A robot's lifting boom stands on two pipe masts. Each mast is clamped between two blocks on a wooden deck, and this is the block behind it. Two are needed a year, one for each side, and the same piece should serve both.

From the block's centre on the deck, x forward, y sideways:
- The mast is a 33.4 mm pipe, axis at x 31.7. Two M6 bolts pass through block, mast and front block at heights 14 and 52.
- A 21.3 mm winch post stands in the top, on the centre. A stalled winch pulls it up with as much as 75 N.
- The robot's side is at y 53 for the left block and at y -53 for the right one. There, steel braces take 3 mm screws at x -10, heights 10 and 29. On the left only, a 15 mm board takes 4 mm screws at x 0, heights 53 and 77.
- The deck is 15 mm thick and can be screwed through from below.

The block has to hold wood screws from two directions and clamp a pipe, which suits solid pine. It is sawn from 30 mm board, 106 long and 89 high, then drilled and painted.

At 106 mm it reaches the robot's side, so braces and board screw straight into its end. The brace holes are drilled at both ends, and the deck holes are symmetrical, so one piece fits left or right.

The post goes 25 mm deep into a 21.5 mm hole and is glued. Over π x 21.3 x 25 mm, 75 N is only 0.045 MPa. The hole ends 8.7 mm above the upper bolt's hole, so the two don't meet. Below, two dowel holes at ±15 mm place the block, and two pilots at ±30 mm, 28 deep, take the screws that hold it down.

CAD program (FreeCAD, mm):

```python
"""Rear mast block."""

import FreeCAD as App
import Part
from FreeCAD import Vector

BASE_T, HALF_W = 15, 155
DOWEL_HOLE = 4.1
DOWEL_DEPTH = 11
PILOT_3 = 2
PILOT_4 = 2.7
CLEAR_6 = 6.6
POST_D = 21.3
MAST_Y = 102
BLOCK_T, BLOCK_H = 30, 89
BLOCK_L = 2 * (HALF_W - MAST_Y)
MAST_BOLT_HS, BLOCK_SCREW_Y, BLOCK_DOWEL_Y = (14, 52), 30, 15
BRACE_W = 12
BRACE_HOLES = (25, 44)
UPRIGHT_SCREW_HS = (53, 77)
POST_DEPTH = 25


def mast_block():
    """The deck holes lie alike on both sides of the middle, so that a block serves on either side of the robot."""
    block = Part.makeBox(BLOCK_T, BLOCK_L, BLOCK_H, Vector(-BLOCK_T / 2, -BLOCK_L / 2, 0))
    holes = [Part.makeCylinder(CLEAR_6 / 2, BLOCK_T + 2, Vector(-BLOCK_T / 2 - 1, 0, h), Vector(1, 0, 0))
             for h in MAST_BOLT_HS]
    for s in (-1, 1):
        holes.append(Part.makeCylinder(PILOT_4 / 2, 28, Vector(0, s * BLOCK_SCREW_Y, 0)))
        holes.append(Part.makeCylinder(DOWEL_HOLE / 2, DOWEL_DEPTH, Vector(0, s * BLOCK_DOWEL_Y, 0)))
    return block.cut(holes)


def block_ends():
    """Holes for the screws of the braces, and at the far end for those of the upright."""
    brace_x = -BLOCK_T / 2 + BRACE_W - (BRACE_W / 2 + 1)
    braces = [Part.makeCylinder(PILOT_3 / 2, 20, Vector(brace_x, s * BLOCK_L / 2, h - BASE_T), Vector(0, -s, 0))
              for s in (-1, 1) for h in BRACE_HOLES]
    upright = [Part.makeCylinder(PILOT_4 / 2, 30, Vector(0, BLOCK_L / 2, h), Vector(0, -1, 0))
               for h in UPRIGHT_SCREW_HS]
    return braces, upright


braces, upright = block_ends()
post = Part.makeCylinder(POST_D / 2 + 0.1, POST_DEPTH, Vector(0, 0, BLOCK_H), Vector(0, 0, -1))

result = mast_block().cut(braces + upright + [post])
Part.show(result)
```
